This cover stands on the copper end cap of a vacuum capacitor and holds the thrust bearing of its tuning screw. Heights are from the cap's face. A 33.94 mm boss stands 3 mm proud there, on a face that is flat to 42 mm. The bearing, 8 × 19 × 7 mm, sits at 51 to 58 mm; a 7.96 mm journal passes through it to a 13 mm collar whose outer face is at 43.6 mm. Below that, a nut with screw heads, 25.4 mm across, slides without turning. The bearing pushes toward the cap with 92 to 125 N at all times. Grease must reach the slide without dismantling, and a 3 mm service pin lying across the axis at 4.5 mm must come out with the cover in place. A 51 mm collar has to pass over the outside. Cabinet air; 500 units a year.

The steady push holds the housing on the cap, so it needs no screws, only a centred seat. A 34 mm bore fits over the boss, and a 46 mm skirt gives it a broad foot while still passing through the 51 mm collar.

The load is small, so aluminium 6061-T6 is enough. It is turned from bar and painted, with the seats masked. The body is 34 mm outside and 28 mm inside, which clears the nut's screw heads by 1.3 mm. It is 59 mm long.

The head is 15 mm thick. A recess 19.2 mm across and 8 mm deep takes the bearing, and the 8 mm bore below it guides the journal. The head's inner face is at 44 mm, which leaves the collar 0.4 mm of end play.

A notch in the skirt, 4 mm wide and 7.5 mm high, lets the service pin out. A 4.5 mm side hole at 21 mm is for grease.

CAD program (build123d, mm):

```python
"""Housing."""

from build123d import *

BOSS_HOLE = 34
FAR_SIDE = -50  # degrees about Z; with OIL_TURN it puts the grease hole 42 from +Y toward +X. The notch lies at -X
EDGE = 0.5
NOTCH_W, NOTCH_L = 4, 7.5  # lets the service pin out through the skirt
HOUSING_L = 59
HOUSING_D = 34
HOUSING_CHAMFER = 2.5
SKIRT_D, SKIRT_L, SKIRT_BLEND = 46, 11, 2
SKIRT_CONE = (SKIRT_D - HOUSING_D) / 2
OIL_HOLE, OIL_AT, OIL_TURN = 4.5, 21, 8
OIL_PLACE = Rot(0, 0, OIL_TURN + FAR_SIDE) * Pos(0, HOUSING_D / 2, OIL_AT) * Rot(-90, 0, 0)
RECESS_D, RECESS_L = 19.2, 8
SKIRT_BORE, SKIRT_BORE_L, HOUSING_BORE, HOUSING_HEAD = BOSS_HOLE, 9.5, 28, 15
BEARING_BORE = 8


def turned(points):
    """A solid of revolution about Z from (radius, height) corners."""
    with BuildPart() as body:
        with BuildSketch(Plane.XZ):
            Polygon(*points, align=None)
        revolve()
    return body.part


r, ceiling = HOUSING_D / 2, HOUSING_L - HOUSING_HEAD
with BuildPart() as housing:
    add(turned([(SKIRT_BORE / 2, EDGE), (SKIRT_BORE / 2 + EDGE, 0), (SKIRT_D / 2, 0), (SKIRT_D / 2, SKIRT_L), (r, SKIRT_L + SKIRT_CONE), (r, HOUSING_L - HOUSING_CHAMFER),
                (r - HOUSING_CHAMFER, HOUSING_L), (0, HOUSING_L), (0, ceiling), (HOUSING_BORE / 2, ceiling),
                (HOUSING_BORE / 2, SKIRT_BORE_L + SKIRT_CONE), (SKIRT_BORE / 2, SKIRT_BORE_L)]))
    fillet(housing.edges().filter_by(GeomType.CIRCLE).sort_by_distance((r, 0, SKIRT_L + SKIRT_CONE))[0], SKIRT_BLEND)
    with Locations((0, 0, HOUSING_L)):
        CounterBoreHole(BEARING_BORE / 2, RECESS_D / 2, RECESS_L)
    with Locations(OIL_PLACE):
        Hole(OIL_HOLE / 2, r)
    with BuildSketch(Plane.YZ):
        SlotOverall(2 * NOTCH_L, NOTCH_W, rotation=90)
    extrude(amount=-SKIRT_D / 2, mode=Mode.SUBTRACT)

result = housing.part
```
